- Spacer between a roller conveyor's flat chain guard and the sheet hood over its drive.
- The guard's top and the hood's underside are 44.5 apart.
- Eight M8 bolts pass down through hood, spacer and guard into the conveyor's side. They stand in one line at 180.975 pitch.
- The hood reaches 110 past the first and the last bolt and wants support along its whole edge.
- Load: the bolts' clamping force, and someone leaning on the hood.
- The hood comes off for service, so loose small parts are unwelcome.
- Foundry dust, some heat. 12 a year.

Eight separate sleeves would hold the distance, but they would roll away each time the hood comes off, and the sheet's edge would sag between them. One solid bar does it in a single piece.

I saw it from 25.4 x 44.45 bar in S235 and stand it on edge, so the stock's own height sets the gap and nothing has to be machined. It is 1,487 long: seven pitches and 110 at each end, flush with the hood.

The only other work is eight drilled holes of 9 through the height. They leave 8.2 of steel on each side. The extra millimetre over the bolts absorbs the differences between four separately made hole rows. At this width the bar stands steadily on the guard while the bolts are put in.

CAD program (build123d, mm):

```python
"""Long hood bar: y is up, and z runs along the conveyor from its first roller's axis, 19.5 inside the bar's end."""

from build123d import *

CLEAR = {3: 3.2, 5: 5.5, 8: 9, 12: 13.5, 16: 17.5, 20: 22}
CHAIN_PITCH = 19.05
ROLLER_PITCH = 9.5 * CHAIN_PITCH
SECTIONS = {  # rollers, length before the first and after the last, foot bolts, the roller behind which the drive hangs, gaps with a hood screw and with a guard screw
    "long": (12, 65, 90, (-120, -1205, -1930), 3, range(0, 8), (8, 10)),
    "short": (6, 90, 90, (-120, -845), None, (), (0, 2, 4)),
    "cart": (11, 65, 65, (14, -1704), 4, range(3, 7), (0, 2, 7, 9))}
HOOD_BAR = (25.4, 44.45)
HOOD_END = 110
RIGHT = (1, 0, 0)
FRONT = (0, 1, 0)
UP = (0, 0, 1)


def facing(way, x=0, y=0, z=0):
    """A place whose z points along way; its y stays upright where it can."""
    return Location(Plane((x, y, z), Vector(UP).cross(Vector(way)) if way[0] or way[1] else RIGHT, way))


def holes(d, spots, way=UP, depth=None):
    """Holes in the open part, drilled from the side that way points to."""
    with Locations(*[facing(way, *spot) for spot in spots]):
        Hole(d / 2, depth)


def block(xs, ys, zs, radius=0, axis=Axis.Z, mode=Mode.ADD):
    """A block in the open part, its edges along one axis rounded."""
    solid = Solid.make_box(xs[1] - xs[0], ys[1] - ys[0], zs[1] - zs[0], Plane((xs[0], ys[0], zs[0])))
    add(solid.fillet(radius, solid.edges().filter_by(axis)) if radius else solid, mode=mode)


def gaps(numbers):
    return [(k + 0.5) * ROLLER_PITCH for k in numbers]


kind = "long"

screws = gaps(SECTIONS[kind][5])
with BuildPart() as bar:
    block((-HOOD_BAR[0] / 2, HOOD_BAR[0] / 2), (-HOOD_BAR[1] / 2, HOOD_BAR[1] / 2), (screws[0] - HOOD_END, screws[-1] + HOOD_END))
    holes(CLEAR[8], [(0, 0, z) for z in screws], FRONT)

result = bar.part
```
